- See-through cover on a round floor robot. The owner lifts it off by hand to reach the dust bin, and it keeps the bin's lid down.
- Datum: the robot's vertical axis, z from the floor, front toward -y.
- It rests on the deck's rim: radius 133.6 to 135.8, top at z = 95.4.
- The surrounding body has an opening of radius 141.5. Its front half is the bumper, which a knock pushes back by up to 3; the bumper's front tab stands in to 141.2.
- Three deck posts end at z = 92.4, at (0, -104), (104, 0) and (-104, 0). Each has a magnet 6 x 3 flush in its top.
- Two oblong keys pass through at (35, -95) and (58, -95), about 17.7 x 7.7 there, long side along x. They end at z = 98.5 and must stand proud.
- The bin lid's grip ends at z = 95.2, y = 65 to 68.
- Household knocks and wiping. Make 200,000 a year.

Clear and tough points to polycarbonate, injection moulded as one disc 2.4 thick. Its top is at z = 97.8, so the keys stand 0.7 proud. Its underside passes 0.2 over the bin's grip and holds that lid down.

The disc's radius is 138. That leaves 3.5 to the body, enough for a fingernail. A full knock brings the bumper's front tab to within 0.2 of the disc, so the disc must not grow; a cover that lies a little forward is only nudged back. A skirt 1.5 thick and 2 deep hangs outside the deck's rim with 0.7 play, and centres the cover as it is put back.

Three bosses, 9 across, reach down 3 to the deck's posts. Each has a bore of 6.1 for a glued magnet, which meets its partner face to face. No latch can break, and the keys let the cover lie flat only one way round. The key openings are 19.4 x 9.4, about 0.8 clear all round, so a slightly shifted cover does not jam a key.

The part in FreeCAD (millimetres):

```python
"""Clear top."""

import math
import FreeCAD as App
import Part
from FreeCAD import Vector

TOP_R, TOP_Z, TOP_WALL = 138, 95.4, 2.4
KEYS, KEY_LENGTH, KEY_WIDTH = [(35, -95), (58, -95)], 18, 8
MAGNETS = [(0, -104), (104, 0), (-104, 0)]


def slot(x, y, z, length, width):
    """The face of a slot along x, centred on (x, y)."""
    r = width / 2
    a, b = x - length / 2 + r, x + length / 2 - r
    edges = [
        Part.LineSegment(Vector(a, y - r, z), Vector(b, y - r, z)).toShape(),
        Part.Arc(Vector(b, y - r, z), Vector(b + r, y, z), Vector(b, y + r, z)).toShape(),
        Part.LineSegment(Vector(b, y + r, z), Vector(a, y + r, z)).toShape(),
        Part.Arc(Vector(a, y + r, z), Vector(a - r, y, z), Vector(a, y - r, z)).toShape(),
    ]
    return Part.Face(Part.Wire(edges))


def rods(points, d, root, tip):
    way = Vector(0, 0, math.copysign(1, tip - root))
    return [Part.makeCylinder(d / 2, abs(tip - root), Vector(x, y, root), way) for x, y in points]


def seats(points, d, floor, mouth, lead=0.4):
    """Bores with a lead-in chamfer at their mouth."""
    way = Vector(0, 0, math.copysign(1, floor - mouth))
    leads = [Part.makeCone(d / 2 + lead, d / 2, lead, Vector(x, y, mouth), way) for x, y in points]
    return rods(points, d, mouth, floor) + leads


def lathe(profile):
    """Revolves an outline of (r, z) about z."""
    outline = Part.makePolygon([Vector(r, 0, z) for r, z in [*profile, profile[0]]])
    return Part.Face(outline).revolve(Vector(0, 0, 0), Vector(0, 0, 1), 360)


def key_outlines(grow, z):
    return [slot(x, y, z, KEY_LENGTH + 2 * grow, KEY_WIDTH + 2 * grow) for x, y in KEYS]


top = TOP_Z + TOP_WALL
result = lathe([(0, TOP_Z), (TOP_R - 1.6, TOP_Z), (TOP_R - 1.5, TOP_Z - 2), (TOP_R, TOP_Z - 2), (TOP_R - 0.1, top - 0.8), (TOP_R - 1.5, top), (0, top)])
for outline in key_outlines(0.7, TOP_Z):
    result = result.cut(outline.extrude(Vector(0, 0, TOP_WALL)))
result = result.multiFuse(rods(MAGNETS, 9, TOP_Z, TOP_Z - 3)).removeSplitter()
for seat in seats(MAGNETS, 6.1, TOP_Z, TOP_Z - 3, 0.3):
    result = result.cut(seat)
result = result.removeSplitter()

Part.show(result)
```
